- Joins a gimbal motor's shaft to the arm it turns. The same part serves the pan and roll axes; 3,000 a year.
- Datum: the motor housing's front face. Distances run outward, angles about the shaft.
- Shaft: ends at 1.5 mm, 17.005 mm across, with an 8 mm bore for wires and three M2.5 threads on a 12.5 mm circle at 60, 180 and 300 degrees.
- Fixed mounting plate: from 0 to 4 mm, with a 23 mm opening. Screw heads on it reach 5.4 mm.
- Arm: its face is at 28 mm, with M3 screws 13 mm out at ±90 degrees and holes for 3 mm dowels 13 mm out at ±55.
- Roll only: a fixed 3 mm pin, 19 mm out and ending at 8 mm, stands at -90 degrees when level. It must stop the hub 43 degrees either way.
- Load: 1.3 kg, 83 mm beyond the arm's face, at 3 g. Motor peak 0.37 N m.

Shaft and arm must share one axis, so the hub is turned from 6061-T6. A 17.05 mm recess, 1 mm deep, centres it on the shaft.

A 22 mm neck passes the mounting plate with 0.5 mm all round. Beyond it the body is 32 mm across with a 19 mm bore, wide enough to drop the three shaft screws in from the arm's side. They clamp a 7 mm floor, and the wires pass its 8 mm hole. The overhung load tips this joint with 4.2 N m, which puts under 300 N on one screw, or 86 MPa.

A 46 mm flange begins at 6.5 mm, clear of the screw heads. An arc groove, 2 mm deep, is milled into it, and its ends meet the pin at 43 degrees. On the pan axis there is no pin, so the same hub turns without end.

The far face has two M3 threads and two reamed holes that grip the dowels, which fix the arm's angle.

The part in CadQuery (millimetres):

```python
"""Output hub. Origin on the motor housing's front face, Z into the motor: outward distances are negative, and angles run anticlockwise seen from the motor."""

import math
import cadquery as cq

SIDES = (1, -1)
PITCH = {2: 0.4, 2.5: 0.45, 3: 0.5, 4: 0.7}
CLEAR = {2: 2.3, 2.5: 2.8, 3: 3.3, 4: 4.2}
DOWEL_D = 3
DOWEL_TIGHT = 2.98


def sin(angle):
    return math.sin(math.radians(angle))


def cos(angle):
    return math.cos(math.radians(angle))


def polar(radius, angle):
    return radius * cos(angle), radius * sin(angle)


def circle_of(radius, count, first=0):
    return [polar(radius, first + 360 * k / count) for k in range(count)]


SHAFT_END = -1.5
SHAFT_SPOTS = circle_of(6.25, 3, 60)
HUB_END, HUB_FLOOR, HUB_FLANGE, HUB_SCREW = -28, -8.5, -6.5, 13
HUB_SCREWS = [(0, s * HUB_SCREW) for s in SIDES]
HUB_DOWELS = [polar(HUB_SCREW, 55 * s) for s in SIDES]
ROLL_RANGE = (-40, 40)
OVERRUN = 3
ROLL_STOP, ROLL_STOP_DEPTH = (19, ROLL_RANGE[0] - OVERRUN - 90, ROLL_RANGE[1] + OVERRUN - 90, 4, DOWEL_D), 2
OUTPUT_HUB = ([(31, HUB_END), (32, -27.5), (32, -10.5), (45, -10.5), (46, -10), (46, -7), (45, HUB_FLANGE), (22, HUB_FLANGE), (22, -0.5)],
              [(20, HUB_END), (19, -27.5), (19, HUB_FLOOR), (8, HUB_FLOOR), (8, SHAFT_END), (17.05, SHAFT_END), (17.05, -0.5)])


def turned(points):
    """A piece turned about Z from half its section."""
    return cq.Workplane("XZ").polyline(points).close().revolve(360, (0, 0, 0), (0, 1, 0))


def stop_slot(plane, radius, start, end, width, pin):
    """An arc slot whose ends stop a pin at the angles start and end."""
    play = math.degrees((width - pin) / 2 / radius)
    first, last = start + play, end - play
    middle = (first + last) / 2
    r = width / 2
    x0, y0 = polar(radius, first)
    x1, y1 = polar(radius, last)
    return (
        plane.moveTo(*polar(radius + r, first))
        .threePointArc(polar(radius + r, middle), polar(radius + r, last))
        .threePointArc((x1 - r * sin(last), y1 + r * cos(last)), polar(radius - r, last))
        .threePointArc(polar(radius - r, middle), polar(radius - r, first))
        .threePointArc((x0 + r * sin(first), y0 - r * cos(first)), polar(radius + r, first))
        .close()
    )


def drilled(d, depth):
    """A blind hole with a drill point, going up from the hub's end."""
    return turned([(0, 0), (d / 2, 0), (d / 2, depth), (0, depth + 0.3 * d)]).translate((0, 0, HUB_END))


outside, inside = OUTPUT_HUB
hub = turned([(d / 2, z) for d, z in outside + inside[::-1]])

groove = stop_slot(cq.Workplane("XY", origin=(0, 0, HUB_FLANGE)), *ROLL_STOP).extrude(-ROLL_STOP_DEPTH)
hub = hub.cut(groove)

shaft_holes = (
    cq.Workplane("XY", origin=(0, 0, SHAFT_END))
    .pushPoints(SHAFT_SPOTS)
    .circle(CLEAR[2.5] / 2)
    .extrude(-7)
)
threads = (
    cq.Workplane("XY", origin=(0, 0, HUB_END))
    .pushPoints(HUB_SCREWS)
    .circle(3 / 2)
    .extrude(9)
)
hub = hub.cut(shaft_holes).cut(threads)

for x, y in HUB_SCREWS:
    hub = hub.cut(drilled(3 - PITCH[3], 9 + 2 * PITCH[3]).translate((x, y, 0)))
for x, y in HUB_DOWELS:
    hub = hub.cut(drilled(DOWEL_TIGHT, 5).translate((x, y, 0)))

result = hub
```
